- Ties one strip of cultured muscle to a holder plate. The tissue is cast and grown round one end of it, and must not slip off.
- Datum: the centre of its hole, on the plate's inner face. The hole is reamed to 1.0 mm through a 1 mm plate.
- The plate ends 4 mm ahead. The tissue starts there and grips over the next 2.4 mm. It is cast 4 × 1.5 mm and shrinks to 2.3 × 1.3 mm.
- A cross rod, up to 1.52 mm thick, passes with its axis 2.5 mm behind the datum.
- Neighbouring anchors stand 2.5 mm to either side.
- Once the holder is closed, another piece lies 1.35 to 1.45 mm above the plate.
- Pull: 1.25 mN at most, straight ahead.
- Always in culture medium. It is fitted with living tissue on it, so no adhesive.
- No bare resin may meet the medium: every print is washed and fully cured, and the culture laboratory then seals it all over with 2 µm of parylene C.
- 400 a year.

Tissue holds best on something it can grow through, so the front end is a loop with straight sides and a round end, 2 mm long and 1.8 mm wide. Its eye is 1.4 mm long and 0.6 mm wide. As the strip shrinks, it tightens round the two limbs. They are 0.6 mm square, and the round end is as thick, which is the thinnest wall we print. Between two half-ovals of the same length and width they would thin to 0.52 mm, 0.08 mm under it. 1.25 mN over both limbs gives about 0.002 MPa, so their strength is ample.

The body is 5 × 2 × 1 mm. It runs from the plate's end to 1 mm behind the peg's axis, which leaves 0.7 mm to the rod. Its width keeps 0.5 mm to the next anchor. Its thickness fits under the piece above with 0.35 to 0.45 mm to spare, too little for the 1 mm peg to come out.

The peg is 1.015 mm thick, a push fit in the reamed hole, with a 0.15 mm chamfer to start it. Resin printing makes loop, body and peg in one, many to a plate. But a print holds only about ±0.05 mm, so a peg printed to size would come out anywhere from 0.035 mm thinner than its hole to 0.065 mm thicker: it might drop out before the holder is closed, or not go in. The peg is therefore printed 1.2 mm thick, as the model below has it, and each one is turned down to 1.015 mm after it is cured and before it is coated. Its chamfer is printed deeper to match, so that turning leaves 0.15 mm of it.

The hole needs the same care. Printed at 0.98 mm, it could come out at 1.03 mm, too wide to ream. The plate's designer is asked to print it at 0.9 mm, so that the reamer always cuts.

CAD program (build123d, mm):

```python
"""Anchor."""

from build123d import *

HIGH = (Align.CENTER, Align.CENTER, Align.MAX)
WALL = 0.6  # thinnest resin wall
PRESS = 0.015  # a pin, peg or rod is so much larger than the hole that grips it
PEG_STOCK = 0.185  # the peg is printed so much thicker, and turned down to size before it is coated
SMALL_LEAD_IN = 0.15
BLOCK_L = 8
PLATE_T = 1
ANCHOR_L, ANCHOR_W, ANCHOR_T, PEG_D = 5, 2, 1, 1  # the peg is a push fit in its plate, and once the holder is closed, the piece above keeps it there
LOOP_L, LOOP_W = 2, 1.8  # the loop is as thick as the thinnest wall


def span(x0, x1, width, z0, z1, y=0, mode=Mode.ADD):
    """A block between two x and two z, centred on y."""
    with Locations(((x0 + x1) / 2, y, (z0 + z1) / 2)):
        Box(abs(x1 - x0), width, abs(z1 - z0), mode=mode)


def anchor_loop():
    """The eye that the tissue grows through, from x = 0 to +x."""
    with BuildPart() as loop:
        with BuildSketch():
            # Two slots keep the wall even all round
            SlotOverall(2 * LOOP_L, LOOP_W)
            SlotOverall(2 * (LOOP_L - WALL), LOOP_W - 2 * WALL, mode=Mode.SUBTRACT)
            split(bisect_by=Plane.YZ)
        extrude(amount=WALL / 2, both=True)
    return loop.part


with BuildPart() as anchor:
    span(BLOCK_L / 2 - ANCHOR_L, BLOCK_L / 2, ANCHOR_W, 0, ANCHOR_T)
    Cylinder((PEG_D + PRESS + PEG_STOCK) / 2, PLATE_T, align=HIGH)
    # Turning the peg leaves the small lead-in of this chamfer
    chamfer(anchor.edges().sort_by(Axis.Z)[0], SMALL_LEAD_IN + PEG_STOCK / 2)
    with Locations((BLOCK_L / 2, 0, ANCHOR_T / 2)):
        add(anchor_loop())

result = anchor.part
```
